- It holds the shaft of a model aircraft's pusher propeller: 5 mm shaft, 9,000 rpm, up to 26 N of thrust either way.
- Datum: the propeller's centre; distances run forward along the shaft.
- Bearings: two flanged ones, 5 x 11 x 5, flange 12.5 across and 1 thick.
- A pitch slider on the shaft comes as far as 34.5. A thrust collar 5.3 long must fit between it and the bearing. A coupling begins at 66, with a 1 mm shim behind it.
- Side plates: inner faces 29.8 apart, M3 screws at 61, 12.5 above and 16.5 below the shaft.
- Top strip: underside 18.5 above the shaft, M3 screws at 61, 4.5 either side of the middle.
- A 4 mm cross shaft passes at 51, 20 below.
- Ten a year, for dusty fields.

The propeller hangs behind its bearings, so the rear one must stand as far back as the slider allows. A nose reaches back to 41 mm; the bearing's flange and the collar fill the rest, with 0.2 mm left before the slider.

Both bearings sit in one 10.99 mm through bore, 20 mm apart and turned in one pass, so they line up. Their flanges lie outside on the two end faces and carry thrust in either direction. The rear bearing still takes about three times any side load at the propeller, which is the price of room for the slider.

The nose tapers from 26 to 15 mm and clears the cross shaft by about 5 mm. It is turned from 6061 together with a 53.5 mm disc, just large enough for the 29.8 x 40.5 mm flange that is milled from it. The flange is 6 mm thick, for M3 threads in its edges. Two 4 mm holes pass through it.

The part in CadQuery (millimetres):

```python
"""Rear bulkhead.

The origin lies on the shaft at the flange's rear face, 58 mm ahead of the propeller's centre; z points forward and y down."""

import math
import cadquery as cq

PITCH = {2: 0.4, 2.5: 0.45, 3: 0.5, 4: 0.7}
CORE = {2: 1.6, 2.5: 2.05, 3: 2.5, 4: 3.3}  # tap drills
M3_SHORT = 5
PRESS = 0.01
EDGE = 0.3  # edge break and lead-in of turned pieces
SHEET = 1.9
NARROW = 13  # half the gap between the side plates, less SHEET
SKIN = NARROW + SHEET
BULKHEAD_T = 6
CAGE_TOP = 18.5
BULKHEAD_FOOT = -22
BULKHEAD_SCREWS = (12.5, -16.5)
BULKHEAD_HOLE, BULKHEAD_HOLES = 4, (10.5, -11.5)
NOSE_START = -17
NOSE_R = 15 / 2
HUB_R = 26 / 2
BORE_R = (11 - PRESS) / 2
STRIP_SCREWS = 4.5


def turned(*points):
    """A turned piece from its (r, z) profile."""
    return cq.Workplane("XZ").polyline(points).close().revolve(360, (0, 0), (0, 1))


def tapped(d, depth):
    """Blind threads, with the tap drill two pitches deeper."""
    r, core = d / 2, CORE[d] / 2
    end = depth + 2 * PITCH[d]
    tip = end + core / math.tan(math.radians(59))
    return turned((0, 0), (r, 0), (r, -depth), (core, -depth), (core, -end), (0, -tip))


def flanks(half, z, *stations):
    """Places on both side faces of a block."""
    return [((s * half, v, z), (s, 0, 0)) for s in (-1, 1) for v in stations]


def make_rear_bulkhead():
    flange = (
        cq.Workplane("XY")
        .box(2 * SKIN, CAGE_TOP - BULKHEAD_FOOT, BULKHEAD_T, centered=(True, False, False))
        .translate((0, -CAGE_TOP, 0))
        .edges("|Z")
        .fillet(0.8)
    )
    nose = turned(
        (0, NOSE_START),
        (NOSE_R - EDGE, NOSE_START),
        (NOSE_R, NOSE_START + EDGE),
        (NOSE_R, -15),
        (HUB_R, -4.5),
        (HUB_R, 0),
        (0, 0),
    )
    bore = turned(
        (0, NOSE_START),
        (BORE_R + EDGE, NOSE_START),
        (BORE_R, NOSE_START + EDGE),
        (BORE_R, BULKHEAD_T - EDGE),
        (BORE_R + EDGE, BULKHEAD_T),
        (0, BULKHEAD_T),
    )
    holes = (
        cq.Workplane("XY")
        .pushPoints([(s * BULKHEAD_HOLES[0], -BULKHEAD_HOLES[1]) for s in (-1, 1)])
        .circle(BULKHEAD_HOLE / 2)
        .extrude(BULKHEAD_T)
    )
    bulkhead = flange.union(nose).cut(bore).cut(holes)

    thread = tapped(3, M3_SHORT).val()
    places = flanks(SKIN, BULKHEAD_T / 2, *[-t for t in BULKHEAD_SCREWS])
    places += [((s * STRIP_SCREWS, -CAGE_TOP, BULKHEAD_T / 2), (0, -1, 0)) for s in (-1, 1)]
    for origin, normal in places:
        plane = cq.Plane(origin=origin, xDir=(0, 0, 1), normal=normal)
        bulkhead = bulkhead.cut(cq.Workplane(obj=thread.moved(cq.Location(plane))))
    return bulkhead


result = make_rear_bulkhead()
```
